- Encloses a split current transformer; opens for a conductor from the side, shuts by hand; the part that opens stays attached.
- Datum: x along the conductor, y rearward, z up from the product's underside.
- Conductor: 10 mm, axis y=0, z=27.2.
- Lower core: legs 11 x 4.7 at y=±7.85, ends at z=24.4; sizes vary 2%.
- Bobbin: flanges 23.8 long at y=±4.8 push up at z=22.5 with 15 N; coil reaches x=±11.7, z=20.3.
- Upper core: 11 x 20.4 x 12.6 high; side pockets 2.3 wide, 0.7 deep at y=±7.5, ceilings 4.4 above its ends. It floats 0.9 up against a 16 x 11 leaf (1.7 high at rest, 4.5 N shut).
- Cap: octagonal rim 24.1 x 21.1, flats 11.7 and 14.8, enters at z=3 and is welded in.
- Leads: two, 2.35 thick, leave rearward at x=±1.2, z=3.2; pulled with 20 N, which a cable tie round them passes to the rear wall from inside.
- Release 3 to 15 N, 100 openings; V-0; -25 to 60 °C.
- Limit 30 x 30 x 45; 200,000 a year.

The opening part must stay attached, so I mould body, hood and latch together in V-0 polypropylene, lying open, joined by a 0.3 mm web. Shut, the web's skin strains about 31%, which polypropylene bears in a fold.

The body is eight-sided: the coil needs length only in the middle, and the legs need depth only there. Its deck has a groove that makes a 10.8 mm window with the hood's notches, and slots of 11.8 x 5.3 mm that pass legs 2% oversize.

In the hood, four lips reach 0.5 mm into the core's pockets. Ramps of 23° spread the cheeks as the core is pressed in. Openings in the roof let the mould form the lips' upper faces. A flat in the roof, 9 x 16.6 mm, holds the leaf's tips.

The latch's crossbar hooks about 0.8 mm under a catch with a sloping top. It has 0.3 mm of slack to drop in. Its arms thin from 1.4 to 1 mm, so that they bend over the catch.

CAD program (build123d, mm):

```python
"""Housing."""

from math import radians, tan
from build123d import *

DRAFT = 0.5
WALL = 1.2
EDGE_R, ROOT_R = 0.4, 0.3
LENGTH, DEPTH = 26.4, 23.4
FRONT, SIDE = 15.8, 12.6  # widths of the flats
SEAM_Z, DECK_Z = 3, 23.7
MOUTH = 1  # the open end's inside, from the deck's outline
WINDOW_D, WINDOW_UP = 10.8, 3.5  # CT window for a round 10 mm conductor; its centre over the deck
GROOVE_R, GROOVE_WALL = 1, 0.9
SLOT_X, SLOT_Y = 11.8, 5.3
CATCH_X, CATCH_OUT, CATCH_H, CATCH_DROP = 4.4, 1.3, 4.2, 0.4
HOOD_X, HOOD_H, HOOD_R, HOOD_WALL = 14.6, 15.1, 4.7, 1
CHEEK_X, ROOF_Z = HOOD_X / 2 - HOOD_WALL, HOOD_H - HOOD_WALL
LATCH_X, LATCH_OUT, LATCH_SLOT = 9.8, 1.6, 5
LATCH_TOP, LATCH_TIP = 3.2, -6.9
LATCH_T, TIP_T, LATCH_R = 1.4, 1, 0.2  # the arms taper from the rim; with the hood's wall they spring 0.8 over the catch, at 4.5 N on the tip
SLACK = 0.3  # the crossbar drops in under the catch with this to spare
LATCH_BAR = -CATCH_H - SLACK
LIP_X, LIP_Y, LIP_Z, LIP_W = 5, 7.5, 4.2, 1.5  # four lips low on the cheeks, which spring out 0.5 as the core goes in
LIP_LAND, LIP_RAMP = 0.7, 3
WEB_X, WEB_T, WEB_SUNK = 13.6, 0.3, 0.5
WEB_L = 1.5  # shut, it is a half circle just under WEB_SUNK in radius, and holds the hood's rim down on the deck
LUG_Y, LUG_H = 0.8, 1.2  # the strap's stiff ends
AJAR, FLAT = 50, 180  # opening angles: at rest, and in the mould
CORE_IN = 11
CORE_OUT = 20.4
LEAF_SPAN = 16
LEAF_TIP = 8
SEAT_X, SEAT_Y = LEAF_TIP + 1, LEAF_SPAN + 0.6  # the flat in the roof that holds its tips
LEAD_Z = 3.2
EXIT_X, EXIT_H, EXIT_R, EXIT_FLARE = 5, 2.6, 1, 25  # the leads lie free in it


def web_radius(angle):
    return WEB_L / radians(FLAT - angle)


def knee_y(angle):
    """Where the lines of the web's two ends cross, at an opening angle."""
    return DEPTH / 2 + LUG_Y + (web_radius(angle) / tan(radians(angle / 2)) if angle < FLAT else WEB_L / 2)


def hinge_y(angle):
    """The axis about which the hood swings from shut to that angle."""
    return knee_y(angle) - WEB_SUNK / tan(radians(angle / 2))


def swung(angle):
    """The hood's place at an opening angle."""
    return Pos(0, hinge_y(angle), DECK_Z) * Rot(-angle, 0, 0) * Pos(0, -hinge_y(angle), 0)


def octagon(wide_z, narrow_z, inset=0, draft=DRAFT):
    """A drafted block of the body's plan."""
    a, b, c, d = LENGTH / 2, SIDE / 2, FRONT / 2, DEPTH / 2
    with BuildPart() as block:
        with BuildSketch(Plane.XY.offset(wide_z)):
            Polygon((a, -b), (a, b), (c, d), (-c, d), (-a, b), (-a, -b), (-c, -d), (c, -d), align=None)
            if inset:
                offset(amount=-inset, kind=Kind.INTERSECTION)
        extrude(amount=narrow_z - wide_z, taper=draft)
        fillet([e for e in block.edges() if abs(e.tangent_at().Z) > 0.5], EDGE_R)
    return block.part


def groove():
    """The conductor's room, blended into the deck."""
    with BuildPart() as room:
        with BuildSketch(Plane.YZ) as section:
            with Locations((0, DECK_Z + WINDOW_UP)):
                Circle(WINDOW_D / 2)
            with Locations((0, DECK_Z)):
                Rectangle(SIDE, WINDOW_D, align=(Align.CENTER, Align.MIN))
            fillet(section.vertices().filter_by_position(Axis.X, -WINDOW_D / 2, WINDOW_D / 2), GROOVE_R)
        extrude(amount=2 * LENGTH, both=True)
    return room.part


def lead_exit():
    # In the rear of the seam, flared outward
    with BuildPart() as way:
        with BuildSketch(Plane.XZ.offset(MOUTH / 2 - DEPTH / 2)) as throat:
            with Locations((0, LEAD_Z)):
                RectangleRounded(EXIT_X, EXIT_H, EXIT_R)
        extrude(amount=2 * MOUTH)
        extrude(throat.sketch, -MOUTH, taper=-EXIT_FLARE)
    return way.part


def lug(way):
    """An end of the hinge's strap, below (-1) or above (1) z = 0."""
    with BuildPart() as end:
        with BuildSketch(Plane.YZ):
            with Locations((DEPTH / 2, 0)):
                Polygon((-HOOD_WALL / 2, 0), (LUG_Y, 0), (LUG_Y, way * (WEB_SUNK + WEB_T)), (0, way * LUG_H), (-HOOD_WALL / 2, way * LUG_H), align=None)
        extrude(amount=WEB_X / 2, both=True)
    return end.part


def catch():
    with BuildPart() as block:
        with BuildSketch(Plane.XY.offset(DECK_Z)):
            with Locations((0, (WALL / 2 - CATCH_OUT - DEPTH) / 2)):
                RectangleRounded(CATCH_X, CATCH_OUT + WALL / 2, EDGE_R / 2)
        extrude(amount=-CATCH_H, taper=DRAFT)
    return block.part


def catch_slope():
    """What is taken off the catch's top, to lead the crossbar on."""
    with BuildPart() as wedge:
        with BuildSketch(Plane.YZ):
            with Locations((-DEPTH / 2, DECK_Z)):
                Polygon((0, 0), (-CATCH_OUT, 0), (-CATCH_OUT, -CATCH_DROP), align=None)
        extrude(amount=CATCH_X / 2, both=True)
    return wedge.part


def body():
    with BuildPart() as room:
        add(octagon(SEAM_Z, DECK_Z - WALL, MOUTH))
        fillet(room.edges().group_by(Axis.Z)[-1], ROOT_R)
        with Locations((0, 0, DECK_Z + WINDOW_UP)):
            Cylinder(WINDOW_D / 2 + GROOVE_WALL, LENGTH, rotation=(0, 90, 0), mode=Mode.SUBTRACT)
    with BuildPart() as cup:
        add([octagon(DECK_Z, SEAM_Z), catch(), Pos(0, 0, DECK_Z) * lug(-1)])
        add([room.part, groove(), catch_slope(), lead_exit()], mode=Mode.SUBTRACT)
        with BuildSketch(Plane.XY.offset(DECK_Z)):  # slots for the core's legs
            with GridLocations(0, (CORE_IN + CORE_OUT) / 2, 1, 2):
                Rectangle(SLOT_X, SLOT_Y)
        extrude(amount=-WALL - ROOT_R, mode=Mode.SUBTRACT)
    return cup.part


def dome(wall=0):
    """The hood's outside, or the room inside its wall."""
    with BuildPart() as shape:
        with BuildSketch():
            Rectangle(HOOD_X - 2 * wall, DEPTH - 2 * wall)
        extrude(amount=HOOD_H - wall, taper=DRAFT)
        fillet(shape.edges().filter_by(Axis.X).group_by(Axis.Z)[-1], HOOD_R - wall)
        cheeks = shape.faces().sort_by(Axis.X)
        fillet([e for e in cheeks[0].edges() + cheeks[-1].edges() if e.center().Z > 1], EDGE_R)
    return shape.part


def hood_room():
    with BuildPart() as room:
        add(dome(HOOD_WALL))
        with Locations((0, 0, ROOF_Z)):  # seat of the leaf
            Box(SEAT_X, SEAT_Y, HOOD_WALL, align=(Align.CENTER, Align.CENTER, Align.MAX))
    return room.part


def latch_window():
    """The way between the latch's arms, down to the crossbar."""
    with BuildPart() as way:
        with BuildSketch(Plane.XY.offset(LATCH_BAR)):
            with Locations((0, -DEPTH / 2)):
                Rectangle(LATCH_SLOT, 3 * LATCH_OUT)
        extrude(amount=LATCH_TOP - LATCH_BAR, taper=-DRAFT)
    return way.part


def latch():
    with BuildPart() as tab:
        with BuildSketch() as root:
            with Locations((0, -DEPTH / 2 - LATCH_OUT)):
                RectangleRounded(LATCH_X, LATCH_OUT + HOOD_WALL / 2, LATCH_R, align=(Align.CENTER, Align.MIN))
        extrude(amount=LATCH_TOP, taper=DRAFT)
        extrude(root.sketch, LATCH_TIP, taper=DRAFT)
        with BuildSketch(Plane.YZ) as behind:  # the arms' tapered backs
            with Locations((-DEPTH / 2 - LATCH_OUT, 0)):
                Polygon((LATCH_T, 0), (TIP_T, LATCH_TIP), (2 * LATCH_OUT, LATCH_TIP), (2 * LATCH_OUT, 0), align=None)
            fillet(behind.vertices().group_by(Axis.Y)[-1].sort_by(Axis.X)[0], LATCH_R)
        extrude(amount=LATCH_X, both=True, mode=Mode.SUBTRACT)
        add(latch_window(), mode=Mode.SUBTRACT)
    return tab.part


def lip_windows():
    # Openings in the roof through which the lips are formed
    with BuildPart() as ways:
        with BuildSketch(Plane.XY.offset(LIP_Z)):
            with GridLocations(LIP_X + CHEEK_X, 2 * LIP_Y, 2, 2):
                Rectangle(CHEEK_X - LIP_X, LIP_W)
        extrude(amount=HOOD_H - LIP_Z, taper=-DRAFT)
    return ways.part


def hood():
    with BuildPart() as cover:
        add([dome(), lug(1), latch()])
        add(hood_room(), mode=Mode.SUBTRACT)
        with BuildSketch(Plane.XZ.offset(LIP_Y - LIP_W / 2), Plane.XZ.offset(-LIP_Y - LIP_W / 2)):  # lips, ramped from below
            Polygon((LIP_X, LIP_Z), (LIP_X, LIP_Z - LIP_LAND), (CHEEK_X, LIP_Z - LIP_LAND - LIP_RAMP), (CHEEK_X, LIP_Z), align=None)
            mirror(about=Plane.YZ)
        extrude(amount=LIP_W)
        with BuildSketch(Plane.YZ):  # notches
            SlotCenterPoint((0, 0), (0, WINDOW_UP), WINDOW_D)
        extrude(amount=HOOD_X, both=True, mode=Mode.SUBTRACT)
        add(lip_windows(), mode=Mode.SUBTRACT)
    return cover.part


angle = AJAR

start = (DEPTH / 2, DECK_Z - WEB_SUNK)
end = (swung(angle) * Pos(0, DEPTH / 2, WEB_SUNK)).position
with BuildPart() as housing:
    add([body(), swung(angle) * hood()])
    with BuildSketch(Plane.YZ):  # the hinge's web
        with BuildLine():
            if angle < FLAT:
                FilletPolyline(start, (knee_y(angle), start[1]), (end.Y, end.Z), radius=web_radius(angle))
            else:
                Line(start, (end.Y, end.Z))
        trace(line_width=WEB_T)
    extrude(amount=WEB_X / 2, both=True)

result = housing.part
```
